Above a spindle's rear bearings turns a fan that stirs up dust. This cover keeps the dust out of the bearings.

Heights from the top face of the bearing seat:
- Seat: bore 42.008 mm, four M4 threads on a 52 mm circle.
- Outer bearing ring: top at -10; it must be free to rise 1 mm, and the shaft rises with it, carrying all that turns.
- Lock nut: 32 mm across, from -10 to 0, turning.
- Shaft: 20 mm up to 0.25, tapering to 18.5 mm at +1, then straight.
- A ring turning with the shaft has its underside at +7.5 and a skirt, 28.5 mm inside and 34 mm outside, hanging to +4.5.
- Fan vanes sweep at +5, between radius 29 and 37 mm.

Speed is 24,000 rpm, and nothing may rub. Yearly need: 2,000.

With no rubbing allowed, the seal is a folded gap. The bore closes to 19 mm round the 18.5 mm shaft, 0.25 mm a side, and a boss 28 mm across rises inside the ring's skirt with the same gap. It ends at +6.5, 1 mm under the ring.

Below, a 41.96 mm spigot centres the cover in the seat. It is 8 mm long, leaving the bearing ring 2 mm to rise. Its 35 mm bore clears the lock nut by 1.5 mm a side and runs 2 mm up into the flange, over the nut's top, because shaft and nut rise with the bearing ring. A recess of only 1 mm would be too shallow: the shaft's taper would rub on the lower edge of the 19 mm bore after 0.25 mm, and at 1 mm the nut would touch the flange. With 2 mm, the taper's upper end just comes level with that edge at the full 1 mm rise, so the gap there is still 0.25 mm a side, and the nut stays 1 mm below the flange. That leaves 1.5 mm of steel above the recess.

The vanes pass at +5, so the 64 mm flange is only 3.5 mm thick and its four M4 screws are countersunk; raised heads would be struck. Steel C45, turned from both sides and blackened.

CAD program (CadQuery, mm):

```python
"""Rear cover."""

import cadquery as cq

BODY_L = 200
CLEAR = {4: 4.5, 5: 5.5}
REAR_OD = 42
REAR_B = 12
REAR_GAP = 4
REAR_ABUTMENT = 35
WAVE_T = 0.5
WAVE_H = 2
WAVE_SPRINGS = 2
SLIP = 0.04
SEAL_GAP = 0.5
FLOAT = 2
SEAT_FLANGE_T = 5
SEAT_L = 38
SEAT_LIP = 2.5
COVER_D, COVER_T, COVER_RECESS, COVER_CIRCLE, COVER_ANGLES, COVER_SINK = 64, 3.5, 2, 52, range(45, 360, 90), 9  # the recess lets shaft and nut rise 1 mm
SEAL_LAND, COVER_BOSS_D, COVER_BOSS_H = 18.5, 28, 3  # the boss closes on the shaft, and the ring's skirt hangs over it
Z_BODY = 100
Z_END = Z_BODY + BODY_L
Z_SPRING = Z_END - SEAT_L + SEAT_LIP
Z_REAR = Z_SPRING + WAVE_H + (WAVE_SPRINGS - 1) * WAVE_T
Z_REAR_NUT = Z_REAR + 2 * REAR_B + REAR_GAP
Z_COVER = Z_END + SEAT_FLANGE_T

COVER_SPIGOT, COVER_TOP = Z_COVER - Z_REAR_NUT - FLOAT, COVER_T + COVER_BOSS_H

# its spigot stands clear of the outer rings
spigot = (
    cq.Workplane("XY")
    .circle((REAR_OD - SLIP) / 2)
    .extrude(-COVER_SPIGOT)
    .faces("<Z").edges()
    .chamfer(0.3)
)
flange = cq.Workplane("XY").circle(COVER_D / 2).extrude(COVER_T).edges("%CIRCLE").chamfer(0.3)
boss = (
    cq.Workplane("XY", origin=(0, 0, COVER_T))
    .circle(COVER_BOSS_D / 2)
    .extrude(COVER_BOSS_H)
    .faces(">Z").edges()
    .chamfer(0.3)
)
recess = (
    cq.Workplane("XY", origin=(0, 0, -COVER_SPIGOT))
    .circle(REAR_ABUTMENT / 2)
    .extrude(COVER_SPIGOT + COVER_RECESS)
)
bore = cq.Workplane("XY").circle((SEAL_LAND + SEAL_GAP) / 2).extrude(COVER_TOP)

cover = (
    flange.union(spigot)
    .union(boss)
    .cut(recess)
    .cut(bore)
    .copyWorkplane(cq.Workplane("XY", origin=(0, 0, COVER_T)))
    .polarArray(COVER_CIRCLE / 2, COVER_ANGLES[0], 360, len(COVER_ANGLES))
    .cskHole(CLEAR[4], COVER_SINK, 90)
)

result = cover
```
